The upper surface of a survey aircraft's stabiliser, ahead of the elevator. Datum: middle of the leading edge; x to the side, y aft, z up.

- End fairings: their faces stand at x ±296, and the surface must run flush into them.
- Section: constant, symmetrical, 148 mm chord with the elevator; the outside must match it closely.
- Elevator hinge axis: y 108. The hinge is a 0.3 mm flexible strip, bonded under this part's rear edge and over a 4 mm wide spar.
- Leading edge: glued edge to edge to the lower skin at z 0, with a glue line of 0.18 mm.
- A core below leaves at most 22 mm unsupported, except over the servo. There its webs are less than 2 mm thick, and about 72 x 112 mm (y by x) is practically free.
- Air load: about 17 N over the whole stabiliser at 25 m/s.
- The servo is reached from below.
- No more than 45 g, because mass here shifts the balance aft.

Quantity: 150 a year.

I form this skin from 0.5 mm ABS in a female tool. The tool gives the outside its exact section, including the tight curve at the leading edge, and the finished skin weighs about 35 g. A 1 mm sheet would weigh twice that and miss the limit.

The load is light: 17 N over 592 x 148 mm is about 0.2 kPa. Over 22 mm of free width the thin sheet carries that easily. Over the servo 72 mm is free: 0.0002 N/mm² x 72² / 8 is 0.13 N mm per mm of width, which makes about 3 MPa in 0.5 mm sheet, against some 40 MPa for ABS. So it needs no ribs or beads of its own for strength. It may bow by about 1 mm over the servo at 25 m/s, and that is the weak spot of the section.

It is 591.7 mm long, which leaves 0.15 mm for glue at each fairing. The front edge is trimmed at z 0.09, half the glue line to the lower skin. The rear edge is trimmed at y 107.5, half a millimetre ahead of the hinge axis, so the strip can bend there without rubbing. The 4 mm in front of that edge lies on strip and spar and is bonded down along the whole span.

Nothing is cut into the surface, since the servo comes out below.

CAD program (build123d, mm):

```python
"""Stab upper skin."""

from bisect import bisect
from functools import cache
from math import cos, hypot, radians, sin, sqrt, tan
from build123d import *

SKIN = 0.5
SEAM = 0.09
GLUE = 0.15
DRAFT, SKIRT = 1.5, 3  # half the lean of the tool's skirt, in degrees, and how far the skirt runs on past the seam
EDGE = 0.8
STAB_FOIL = ((0, 0), (1.2, 1.7), (2.5, 2.4), (5, 3.4), (10, 4.5), (20, 5.2), (32, 5.1), (46, 5), (58, 4.8), (68, 4))
TAIL_CHORD = 148
STAB_HALF = 296
ELEVATOR_CHORD = 40
HINGE_GAP = 1
STAB_ROWS = ((-STAB_HALF - SKIRT, 0, TAIL_CHORD, 1), (STAB_HALF + SKIRT, 0, TAIL_CHORD, 1))
FAR = 300


def smooth(knots, values):
    """A curve through the values that never overshoots them."""
    rates = [(b - a) / (v - u) for u, v, a, b in zip(knots, knots[1:], values, values[1:])]
    slopes = [rates[0], *(2 * p * q / (p + q) if p * q > 0 else 0 for p, q in zip(rates, rates[1:])), rates[-1]]

    def at(u):
        k = min(max(bisect(knots, u) - 1, 0), len(rates) - 1)
        h = knots[k + 1] - knots[k]
        t = (u - knots[k]) / h
        return (1 - t) ** 2 * ((1 + 2 * t) * values[k] + t * h * slopes[k]) + t * t * ((3 - 2 * t) * values[k + 1] + (t - 1) * h * slopes[k + 1])
    return at


def foil_edges(foil, chord, inset=0.0, full=1.0):
    """One side of a section in the XY plane, that far inside the skin: its curve, and its straight run to the trailing edge."""
    knots, fall = [sqrt(s) for s, _ in foil], foil[-1][1] / (100 - foil[-1][0])
    heights = [chord * h / 100 + EDGE * s / foil[-1][0] for s, h in foil]
    curve, points = smooth(knots, heights), [Vector(inset, 0)]
    for u, z in zip(knots[1:], heights[1:]):
        slope = -fall if u == knots[-1] else (curve(u + 0.01) - curve(u - 0.01)) / (0.04 * u * chord / 100)
        points.append(Vector(u * u * chord / 100 + inset * slope / hypot(1, slope), z - inset / hypot(1, slope)))
    points.append(Vector(chord - inset, EDGE + inset * (fall - hypot(1, fall))))
    points[1:] = [Vector(p.X, full * p.Y + (1 - full) * (EDGE - inset)) for p in points[1:]]
    ways = [Vector(0, points[1].Y / knots[1]), Vector(1, -fall * full) * (2 * knots[-1] * chord / 100)]
    return [Edge.make_spline(points[:-1], ways, parameters=knots, scale=False), Edge.make_line(points[-2], points[-1])]


def foil_half_ring(foil, x, lead, chord, full, inset):
    edges, past = foil_edges(foil, chord, inset, full), SKIRT + inset
    lean = past * tan(radians(2 * DRAFT))
    corners = [edges[1] @ 1, Vector(chord - inset + lean, -past), Vector(inset - lean, -past), edges[0] @ 0]
    return Plane.YZ.offset(x) * Pos(lead, 0) * Wire([*edges, *(Edge.make_line(a, b) for a, b in zip(corners, corners[1:]))])


def row_at(rows, x):
    a, b = next((a, b) for a, b in zip(rows, rows[1:]) if x <= b[0])
    return tuple(u + (v - u) * (x - a[0]) / (b[0] - a[0]) for u, v in zip(a, b))


@cache
def foil_shape(foil, rows, tips=(None, None), inset=0.0):
    """One side of a flying surface along X, with a skirt below its seam. tips: length and corners of each closed end, where the sheet draws thinner."""
    places = [rows[0][0]]
    for a, b in zip(rows, rows[1:]):
        bays = 1 if a[1:] == b[1:] else round((b[0] - a[0]) / 60)
        places += [a[0] + (b[0] - a[0]) * (k + 1) / bays for k in range(bays)]
    stations = [row_at(rows, x - 1e-9) for x in places]
    ends = []
    for end, way, tip in ((0, -1, tips[0]), (-1, 1, tips[1])):
        x, lead, chord, full = stations[end]
        if tip:
            turns = [radians(14 * k) for k in range(7)]
            ends.append([(x + way * (tip[0] - 0.7 * inset) * sin(t) / sin(turns[-1]), lead + tip[1] * (1 - cos(t)), chord - (tip[1] + tip[2]) * (1 - cos(t)), full * cos(t),
                          inset * (1 - 0.3 * sin(t))) for t in turns])
        else:
            stations[end] = (x + way * inset, lead, chord, full)
    shape = Solid.make_loft([foil_half_ring(foil, *s, inset) for s in stations], ruled=True)
    return shape.fuse(*(Solid.make_loft([foil_half_ring(foil, *s) for s in end]) for end in ends)) if ends else shape


def stab_shape(inset=0.0):
    return foil_shape(STAB_FOIL, STAB_ROWS, (None, None), inset)


@cache
def skin_blank(outer, inner, start, end, chord):
    """A skin as it is formed, bulging upward from its seam."""
    with BuildPart() as p:
        add(outer)
        add(inner, mode=Mode.SUBTRACT)
        with Locations((start, chord, SEAM)):
            Box(end - start, 2 * FAR, FAR, align=(Align.MIN, Align.MAX, Align.MIN), mode=Mode.INTERSECT)
    return p.part


def at(place, *point):
    return [round(v, 4) for v in (place * Pos(*point or (0, 0, 0))).position]


result = skin_blank(stab_shape(), stab_shape(SKIN), GLUE - STAB_HALF, STAB_HALF - GLUE, TAIL_CHORD - ELEVATOR_CHORD - HINGE_GAP / 2)
```
